The robot has a left and a right electronics box, and each needs a floor: eight a year, preferably identical.

Datum is the box's centreline above the rear cross rail. A second rail, centred and only 115 mm long, crosses 352.5 mm ahead. Both are 25 mm wide with an M6 slot on top. The box is 230 mm wide and reaches from 257.5 mm behind to 342.5 mm ahead. Its corner posts have M6 threads at 101.3 mm either side, 243.8 mm behind and 328.8 mm ahead.

At the datum rail, two frame screws with 17 mm washers, 45 mm either side, must stay reachable.

Each floor carries a strapped 2.7 kg battery, 181 × 77 mm, a 150 × 100 mm circuit board and a fuse block with two screws 42 mm apart. The right adds a second such board, the left a computer and two receivers. Placement is yours. A cable bundle's grommet needs a 30 mm hole. Allow for a 100 N hand load at the rear edge.

Many small units must be screwed down, without shorting a board. Plywood, 9 mm thick, insulates and holds tapping screws without inserts. It is laser-cut and varnished.

The floor is 230 × 625 mm. It extends 25 mm in front of the box, so the screws into the front rail lie outside and can be reached. Two 20 mm holes give access to the frame screws at the rear rail.

The battery sits near the front rail, where its weight bends the floor least. Slots beside it pass the strap. Behind it is the 30 mm cable hole.

Pilot holes of 2 mm for both boxes' units are drilled in every floor, so one piece serves left and right.

The rear edge lies 257 mm behind its rail's centre. A 100 N load gives 26 N·m there, and the holes leave 177 mm of width: 11 MPa. The posts and panels stiffen it further.

CAD program (CadQuery, mm):

```python
"""Box floor. Its front is towards -y and its underside on z = 0; the datum rail's centre lies at y = 62.5."""

import cadquery as cq

BOTH = (-1, 1)
CLEAR = {3: 3.4, 4: 4.5, 5: 5.5, 6: 6.6, 8: 9}


def corners(width, length):
    return [(a * width / 2, b * length / 2) for a in BOTH for b in BOTH]


BAR = 25
RAIL_GAUGE = 90
REAR_CROSS_Y = 62.5
BEARER_Y = -290
WASHER = (6.4, 17, 3)  # DIN 6340: it spans the slot and bears on the profile's solid corners
BOX_W = 230
BOX_L = 600
BOX_Y = 20
PANEL_T = 1.2
FLOOR_T, FLOOR_LEDGE = 9, 25
FLOOR_SCREWS = {BEARER_Y: RAIL_GAUGE, REAR_CROSS_Y: 40}  # span of each pair
POST_SPAN_X, POST_SPAN_Y = BOX_W - BAR - 2 * PANEL_T, BOX_L - BAR - 2 * PANEL_T
BOX_POSTS = [(x, BOX_Y + y) for x, y in corners(POST_SPAN_X, POST_SPAN_Y)]
BATTERY = (181, 77, 160)
BATTERY_Y = -210
STRAP_W = 25
STRAP_Y = BATTERY_Y - 6
GROMMET_Y, GROMMET_HOLE = -140, 30
BOARD_INSET = 5
DRIVE_BOARD, DRIVE_BOARD_Y = (150, 100), -60
POWER_BOARD, POWER_BOARD_Y = (150, 100), 235
COMPUTER, COMPUTER_AT = (100, 140, 45), (58, 208)
RECEIVER, RECEIVER_AT = (60, 50, 26), [(70, 25), (70, 98)]
EAR = 6
COMPUTER_SCREWS = corners(COMPUTER[0] - 20, COMPUTER[1] + 2 * EAR)
RECEIVER_SCREWS = [(k * (RECEIVER[0] / 2 + EAR), 0) for k in BOTH]
FUSE_BLOCK = (30, 16, 22)
FUSE_BLOCK_AT = (78, -140)
FUSE_BLOCK_SCREWS = [(k * (FUSE_BLOCK[0] / 2 + EAR), 0) for k in BOTH]


def board_screws(size):
    return [(a * (size[0] / 2 - BOARD_INSET), b * (size[1] / 2 - BOARD_INSET)) for a in (-1, 0, 1) for b in BOTH]


PILOT_D = 2
FLOOR_PILOTS = [
    (x + u, y + v)
    for (x, y), screws in [
        ((0, DRIVE_BOARD_Y), board_screws(DRIVE_BOARD)),
        ((0, POWER_BOARD_Y), board_screws(POWER_BOARD)),
        (COMPUTER_AT, COMPUTER_SCREWS),
        (FUSE_BLOCK_AT, FUSE_BLOCK_SCREWS),
        *[(p, RECEIVER_SCREWS) for p in RECEIVER_AT],
    ]
    for u, v in screws
]

floor = (
    cq.Workplane("XY", origin=(0, BOX_Y - FLOOR_LEDGE / 2, 0))
    .box(BOX_W, BOX_L + FLOOR_LEDGE, FLOOR_T, centered=(True, True, False))
    .edges("|Z")
    .fillet(2)
)

result = (
    floor.faces(">Z")
    .workplane(origin=(0, 0, FLOOR_T))
    .pushPoints(BOX_POSTS + [(k * span / 2, y) for k in BOTH for y, span in FLOOR_SCREWS.items()])
    .hole(CLEAR[6])
    .pushPoints([(k * RAIL_GAUGE / 2, REAR_CROSS_Y) for k in BOTH])  # the crossings' screws stay within reach
    .hole(WASHER[1] + 2 * 1.5)
    .pushPoints([(0, GROMMET_Y)])
    .hole(GROMMET_HOLE)
    .pushPoints([(k * (BATTERY[0] / 2 + 4.5), STRAP_Y) for k in BOTH])
    .slot2D(STRAP_W + 9, 9, 90)
    .cutThruAll()
    .pushPoints(FLOOR_PILOTS)
    .hole(PILOT_D)
)
```
